A gearbox's output shaft carries an overhung road wheel on a small classroom car, 6,000 shafts a year. Measured outward from the gearbox face at z = 0, it runs in a bronze bush of 4 mm H7 bore from z = −3.7 to 2.3, holds a pressed gear (3 mm H7 bore, 2.8 wide) just inside the bush, and is kept in place by a 0.2 mm washer and a DIN 6799 size 3.2 clip just outside it; customers' wheels need a 4 mm end with a flat, 3.5 mm over the flat, reaching z = 11.5, and lock on it with an M3 screw at z = 5.7. The wheel presses sideways with up to 28 N at z = 14.5, and a stalled motor brings 0.12 N m.

Bending governs, not torque. The wheel bends the shaft hardest at the clip's groove, 3.2 mm across and 11.9 mm from the wheel's load: 28 × 11.9 / 3.22 mm³ = 104 MPa. Stainless 303 carries that, turns cleanly and keeps the exposed end free of rust.

The shaft is turned from both ends, the flat is milled, and the journal and seats are ground. The journal is 3.99 mm, a close running fit in the bush. The gear's seat is 3.025 mm over 2.8 mm, and the step up to 3.99 stops the gear when it is pressed on.

The groove is 0.65 mm wide. It is placed so that the gear has 0.15 mm of play at one end of the bush and the washer 0.1 mm at the other. The flat runs 8 mm back from the outer end and stops 0.25 mm short of the groove, so the clip keeps a full shoulder. Total length is 18.15 mm.

The part in build123d (millimetres):

```python
"""Output shaft. Its inner end is z = 0, 6.65 mm inside the gearbox face, and +z runs outward.

BUSH_Z, SHAFT_Z and WASHER_Z count from the gearbox's motor end, 19 mm inside that face.
"""

from build123d import *

UP = (Align.CENTER, Align.CENTER, Align.MIN)
CUT = Mode.SUBTRACT
LEAD_IN = 0.3
BOX_L = 19
OUTPUT_GEAR_W = 2.8
GEAR_SEAT_D = 3.025
SHAFT_D, SHAFT_FLAT, SHAFT_FLAT_L, SHAFT_OUT = 3.99, 3.5, 8, 11.5
BUSH_L = 6
BUSH_OUT = 2.3
WASHER_T = 0.2
GROOVE_D = 3.2
GROOVE_W = 0.65
GEAR_PLAY, WASHER_PLAY = 0.15, 0.1  # at the two ends of the bush
BUSH_Z = BOX_L + BUSH_OUT - BUSH_L
SHAFT_Z = BUSH_Z - GEAR_PLAY - OUTPUT_GEAR_W
SHAFT_L = BOX_L + SHAFT_OUT - SHAFT_Z
WASHER_Z = BUSH_Z + BUSH_L + WASHER_PLAY
GROOVE_AT = WASHER_Z + WASHER_T - SHAFT_Z  # from the shaft's inner end


def ring(outside, bore, length):
    with BuildPart() as part:
        Cylinder(outside / 2, length, align=UP)
        Hole(bore / 2)
    return part.part


with BuildPart() as shaft:
    Cylinder(GEAR_SEAT_D / 2, OUTPUT_GEAR_W, align=UP)
    with Locations((0, 0, OUTPUT_GEAR_W)):
        Cylinder(SHAFT_D / 2, SHAFT_L - OUTPUT_GEAR_W, align=UP)
    ends = shaft.edges().filter_by(GeomType.CIRCLE).sort_by(Axis.Z)
    chamfer([ends[0], ends[-1]], LEAD_IN)
    with Locations((0, 0, GROOVE_AT)):
        add(ring(2 * SHAFT_D, GROOVE_D, GROOVE_W), mode=CUT)
    with Locations((SHAFT_FLAT - SHAFT_D / 2, 0, SHAFT_L)):
        Box(SHAFT_D, SHAFT_D, SHAFT_FLAT_L, align=(Align.MIN, Align.CENTER, Align.MAX), mode=CUT)

result = shaft.part
```
